The right wing of a survey drone detaches near its root; this is the panel outboard of the joint rib. Datum, in mm: x right of the centreline, y aft, z up.

- Root at x 317: 4% cambered section, 32 thick, from (y 3, z 170) to (251, 159).
- Tip within x 1,200. Plan area at least 0.13 m², aileron included.
- Glued tubes along x: ⌀14 at (68, 172) to x 660; then ⌀12 to x 860; ⌀12 at (155, 170) to x 465.
- Aileron hinge from (480, 181, 167) to (900, 159, 164.5), ±20°; ⌀3 pins 28, 210 and 393 from its inner end. Servo 29 × 13 × 26, arm at x 640, case inboard, axis 48 ahead.
- Pitot ⌀6 in the leading edge at x 767, sensor 22 × 26 × 9 behind; tip lamp 10 × 24 × 8.
- Leads enter at (124, 171), the sensor's ⌀3 static hose at (112, 183).
- Lift 110 N; −10 to 55 °C; 200 a year.

The tubes carry the bending as far as x 860, so up to there the panel only has to hold its shape and pass air loads to them. Moulded EPO foam does that. The last 205 mm have no tube: with the 110 N spread evenly, the foam and its film carry about 2 N m at x 867, where the outermost core begins.

It tapers from a 248 mm chord at the root to 167 at x 950, then sweeps into a raked tip at x 1,065. That gives about 0.147 m².

To save mass it is cored from below to a 5 mm roof. Ribs between the cores sit on the tubes, and a 0.1 mm PET film, glued over the underside, closes the box. The panel must not fly without it: past the tubes the open foam would see about 0.55 MPa in tension, which is about all that EPO bears. The film takes that pull instead, some 100 N or 10 MPa. Tube channels, servo seat, sensor pocket and lead grooves also open downward, so the mould, parted on the chord, draws them all. Only the servo seat leans, 5° with the hinge's frame; its aft wall is undercut by about 1.4 mm, which the warm foam springs over. The hinge and pitot holes lie across that draw and are drilled in a jig.

The face ahead of the aileron stands 1.6 mm from the hinge line and leans forward by 8° above and below it, to leave room for the swing.

The part in FreeCAD (millimetres):

```python
"""Right outer wing. It is built as the left one, with x positive to the left, and then mirrored, so it lies at negative x."""

import math
import FreeCAD as App
import Part
from FreeCAD import Vector

PLAY = 0.2  # round what is glued into foam, and between printed pieces
CAMBER = 0.04  # share of the chord
EDGE = 3  # thickness of trailing edges
ROOT_X = 100
BAND_OUT = 317
WING_ROWS = [(ROOT_X, -3, 170, 262, 159, 34), (BAND_OUT, 3, 170, 251, 159, 32), (950, 31, 165, 198, 158, 21.5)]
TIP_ROW, TIP_CURVES = (1065, 200, 175, 240, 177, 8), (1, 2.8, 3, 2, 2, 2.4)  # and the power of the curve on which each size gets there
SPARS = {"main": (68, 172, 12, 600, 660), "rear": (155, 170, 10, 465, 465.2)}
SLEEVE_WALL = 1
TIP_SPAR_FROM, TIP_SPAR_TO = SPARS["main"][3] + 0.5, 860  # the ⌀12 tube: it starts inside the ⌀14 one, and stops the spar that slides in there from the fuselage
LEAD_WAY = [(BAND_OUT - 2, 124, 171), (335, 124, 171), (380, 88, 168), (800, 88, 167), (950, 104, 165), (1010, 148, 166), (1057, 203, 174)]
LEAD_GROOVE = 5
HOSE_OVER = 3.5
PITOT_X = 767
PITOT_D = 6
PITOT_SEAT = 14
NIPPLE_LONG = 4
NIPPLE_OFF = 1.7
SENSOR_X, SENSOR_Y, SENSOR_TOP, SENSOR_SIZE = 797, 96, 171, (22, 26, 9)
COUPLING_Y = 112
COUPLING_Z = 183
LIGHT_AT, LIGHT_SIZE = (1060, 203, 174), (10, 24, 8)
CORE_ROOF = 5
WING_CORES = [(322, 388, 31, 210), (393, 459, 33, 205), (470, 530, 35, 159), (535, 591, 37, 157), (599, 647, 39, 88), (652, 698, 41, 151),
              (703, 758, 44, 148), (763, 781, 80, 145), (786, 808, 114, 144), (773, 808, 47, 78), (813, 854, 49, 142), (867, 938, 52, 140)]
HINGE_SHARE, AILERON_FROM, AILERON_TO, AILERON_HORN = 0.75, 480, 900, 640
HINGE_GAP = 1.6
END_GAP = 1.2
SPAR_BEVEL = 8
HINGE_D, HINGE_LONG = 3, 15
SERVO_AHEAD = 48
SERVO_SUNK = 3
SERVO_LONG, SERVO_THICK, SERVO_NOSE, SERVO_DEEP, SERVO_TOP = 29, 13, 6.5, 26, 5


def blend(rows, at):
    """The row at that place, on straight lines between the given rows."""
    low, high = next(((a, b) for a, b in zip(rows, rows[1:]) if at <= b[0]), rows[-2:])
    share = (at - low[0]) / (high[0] - low[0])
    return tuple(a + (b - a) * share for a, b in zip(low, high))


def tip_rows():
    """The raked tip leaves the straight panel along its lines, and curves aft and up to the last row."""
    first = WING_ROWS[-1]
    straight = blend(WING_ROWS, TIP_ROW[0])
    shares = [k / 12 for k in range(13)]
    return [tuple(a + (b - a) * s + (c - b) * s ** power for a, b, c, power in zip(first, straight, TIP_ROW, TIP_CURVES)) for s in shares]


def wing_section(row):
    """A NACA four-digit section with a blunt trailing edge."""
    x, front, front_z, back, back_z, depth = row
    chord = back - front

    def point(turn):
        u = (1 - math.cos(turn)) / 2
        half = 5 * depth * (0.2969 * math.sqrt(u) - 0.126 * u - 0.3516 * u ** 2 + 0.2843 * u ** 3 - 0.1036 * u ** 4) + EDGE / 2 * u
        arch = CAMBER * chord * (1 - ((u - 0.4) / (0.4 if u < 0.4 else 0.6)) ** 2)
        return Vector(x, front + chord * u, front_z + (back_z - front_z) * u + arch + math.copysign(half, turn))

    turns = [math.pi * (1 - k / 12) for k in range(25)]
    turns = [t * (1 - 0.3 * (t / math.pi) ** 2 * (1 - abs(t) / math.pi) ** 0.5) for t in turns]
    points = [point(t) for t in turns]
    skin = Part.BSplineCurve()
    skin.interpolate(Points=points, Parameters=[float(k) for k in range(25)])
    return Part.Wire([skin.toShape(), Part.makeLine(points[-1], points[0])])


def wing_between(inner, outer):
    """The straight part of the left wing between two stations."""
    return Part.makeLoft([wing_section(blend(WING_ROWS, x)) for x in (inner, outer)], True, True)


def outer_wing_skin():
    tip = Part.makeLoft([wing_section(row) for row in tip_rows()], True, False, False, 8)
    return wing_between(BAND_OUT, WING_ROWS[-1][0]).fuse(tip)


def block(x0, x1, y0, y1, z0, z1):
    return Part.makeBox(x1 - x0, y1 - y0, z1 - z0, Vector(x0, y0, z0))


def room_for(size, at):
    """The pocket for a box of that size about that middle."""
    return block(*(middle + way * side / 2 for side, middle in zip(size, at) for way in (-1, 1)))


def rod(diameter, start, end):
    way = end - start
    return Part.makeCylinder(diameter / 2, way.Length, start, way)


def frame_at(origin, x_dir, z_dir):
    return App.Placement(origin, App.Rotation(x_dir, z_dir.cross(x_dir), z_dir, "XZY"))


def across(profile, x0, x1):
    """A side view (y, z) drawn out from x0 to x1."""
    outline = Part.makePolygon([Vector(x0, y, z) for y, z in profile + profile[:1]])
    return Part.Face(outline).extrude(Vector(x1 - x0, 0, 0))


def span_channel(x0, x1, y, z, diameter):
    """A groove with a round roof along the span; it opens downward."""
    r = (diameter + PLAY) / 2
    front, back = Vector(x0, y - r, z), Vector(x0, y + r, z)
    down = Vector(0, 0, -30)
    roof = Part.Arc(front, Vector(x0, y, z + r), back).toShape()
    sides = Part.makePolygon([back, back + down, front + down, front])
    return Part.Face(Part.Wire([roof] + sides.Edges)).extrude(Vector(x1 - x0, 0, 0))


def drilled(holes):
    """holes: start, direction, diameter, depth."""
    return [rod(diameter, at - along, at + along * depth) for at, along, diameter, depth in holes]


def moulding(body, pockets, holes):
    """A foam piece: its outer body, less what the mould's core forms, less the holes that are drilled."""
    return body.cut(pockets).cut(drilled(holes)).removeSplitter()


def camber_point(x, share):
    _, front, front_z, back, back_z, _ = blend(WING_ROWS, x)
    arch = CAMBER * (back - front) * (1 - ((share - 0.4) / (0.4 if share < 0.4 else 0.6)) ** 2)
    return Vector(x, front + (back - front) * share, front_z + (back_z - front_z) * share + arch)


def hinge_frame(start, end, share, aft):
    """At the horn on the hinge line: x along the hinge, y aft, z away from the linkage."""
    along = (end - start).normalize()
    return frame_at(start + (end - start) * share, along, along.cross(aft).normalize())


def aileron():
    """The left aileron: its frame, its two ends along the hinge, and where its hinges sit."""
    start, end = (camber_point(x, HINGE_SHARE) for x in (AILERON_FROM, AILERON_TO))
    share, count = (AILERON_HORN - AILERON_FROM) / (AILERON_TO - AILERON_FROM), 3
    aft = camber_point(AILERON_HORN, HINGE_SHARE) - camber_point(AILERON_HORN, 0.5)
    length = (end - start).Length
    first, last = -share * length, (1 - share) * length
    frame = hinge_frame(start, end, share, aft)
    return frame, first, last, [first + 28 + k * (length - 56) / (count - 1) for k in range(count)]


def hinge_cut():
    """The room that the aileron takes out of its wing: the upper and the lower half."""
    frame, first, last, _ = aileron()
    lean = HINGE_GAP + 30 * math.tan(math.radians(SPAR_BEVEL))
    halves = [across([(-HINGE_GAP, 0), (100, 0), (100, 30 * way), (-lean, 30 * way)], first - END_GAP, last + END_GAP) for way in (1, -1)]
    return [half.transformed(frame.toMatrix()) for half in halves]


def hinge_holes():
    """Drilled into the wing for the hinge points."""
    frame, _, _, places = aileron()
    forward = frame.Rotation.multVec(Vector(0, -1, 0))
    return [(frame.multVec(Vector(x, -HINGE_GAP, 0)), forward, HINGE_D, HINGE_LONG + 1 - HINGE_GAP) for x in places]


def servo_pocket():
    """Seats for a servo's case and ears, and a well for its arm."""
    back, roof = -SERVO_AHEAD + SERVO_NOSE, SERVO_THICK / 2 - SERVO_SUNK
    seats = [
        block(-SERVO_TOP - SERVO_DEEP - 10, -SERVO_TOP, back - SERVO_LONG - PLAY, back + PLAY, -30, roof),
        block(-SERVO_TOP - 7.5, -SERVO_TOP - 4.5, back - SERVO_LONG - 5.5, back + 5.5, -30, roof),
        block(-SERVO_TOP - 1, 7, -SERVO_AHEAD - 11, -SERVO_AHEAD + 11, -30, roof),
    ]
    pocket = seats[0].multiFuse(seats[1:]).removeSplitter()
    return pocket.transformed(aileron()[0].toMatrix())


def lead_groove(points, width=LEAD_GROOVE):
    """A groove in the underside for leads that run through these points."""
    grooves = []
    points = [Vector(*p) for p in points]
    for a, b in zip(points, points[1:]):
        way = (b - a).normalize()
        frame = frame_at(a - way, Vector(0, 0, 1).cross(way).normalize(), way)
        groove = block(-width / 2, width / 2, -30, 2, 0, (b - a).Length + 2)
        grooves.append(groove.transformed(frame.toMatrix()))
    return grooves


def rounded_rectangle(x0, x1, y0, y1, z, r):
    middles = [(x1 - r, y1 - r), (x0 + r, y1 - r), (x0 + r, y0 + r), (x1 - r, y0 + r)]
    arcs = [Part.makeCircle(r, Vector(x, y, z), Vector(0, 0, 1), 90 * k, 90 * k + 90) for k, (x, y) in enumerate(middles)]
    edges = []
    for arc, following in zip(arcs, arcs[1:] + arcs[:1]):
        edges += [arc, Part.makeLine(arc.Vertexes[-1].Point, following.Vertexes[0].Point)]
    return Part.Wire(edges)


def wing_cores():
    """Pockets in the underside, under a roof of even thickness."""
    pockets = []
    inset = 40 * math.tan(math.radians(2))
    for x0, x1, y0, y1 in WING_CORES:
        bottom = rounded_rectangle(x0, x1, y0, y1, 157, 6)
        top = rounded_rectangle(x0 + inset, x1 - inset, y0 + inset, y1 - inset, 157 + 40, 6 - inset)
        pocket = Part.makeLoft([bottom, top], True, True)
        pockets.append(pocket.common(wing_between(x0 - 1, x1 + 1).translated(Vector(0, 0, -CORE_ROOF))))
    return pockets


PITOT_AT = camber_point(PITOT_X, 0)
PITOT_HOLE = (PITOT_AT, Vector(0, 1, 0), PITOT_D, PITOT_SEAT + 4)


def outer_wing():
    upper, lower = hinge_cut()
    light_room = room_for((LIGHT_SIZE[0] + 2, LIGHT_SIZE[1] + 2 * PLAY, 60), Vector(*LIGHT_AT) + Vector(1, 0, 0))
    body = outer_wing_skin().cut(upper).cut(light_room)
    wide, long, _ = SENSOR_SIZE
    pockets = [lower, servo_pocket(), *lead_groove(LEAD_WAY), *lead_groove([(AILERON_HORN - 39, 88, 170), (AILERON_HORN - 39, 122, 170)], 9)]
    pockets += [span_channel(BAND_OUT - 4, end, y, z, d + 2 * SLEEVE_WALL) for y, z, d, _, end in SPARS.values()]
    pockets += [span_channel(TIP_SPAR_FROM, TIP_SPAR_TO + 1, *SPARS["main"][:3])]
    pockets += [block(SENSOR_X - wide / 2 - NIPPLE_LONG - 2, SENSOR_X + wide / 2 + PLAY, SENSOR_Y - long / 2 - PLAY, SENSOR_Y + long / 2 + PLAY, 140, SENSOR_TOP)]
    pockets += [block(PITOT_X - 3, PITOT_X + 3, PITOT_AT.y + PITOT_SEAT, SENSOR_Y, 140, PITOT_AT.z + 4)]  # for the pitot hose
    (groove_x, groove_y, groove_z), port_z = LEAD_WAY[2], SENSOR_TOP - SENSOR_SIZE[2] + 2
    static_way = [(BAND_OUT - 2, BAND_OUT + 10, COUPLING_Y, COUPLING_Z), (groove_x - 20, PITOT_X - 50, groove_y, groove_z + HOSE_OVER), (PITOT_X - 20, PITOT_X, SENSOR_Y + NIPPLE_OFF, port_z)]
    pockets += [block(x0, x1, y - LEAD_GROOVE / 2, y + LEAD_GROOVE / 2, 140, z + 2) for x0, x1, y, z in static_way]
    return body, pockets + wing_cores(), [*hinge_holes(), PITOT_HOLE]


shape = moulding(*outer_wing())

result = shape.mirror(Vector(0, 0, 0), Vector(1, 0, 0))
Part.show(result)
```
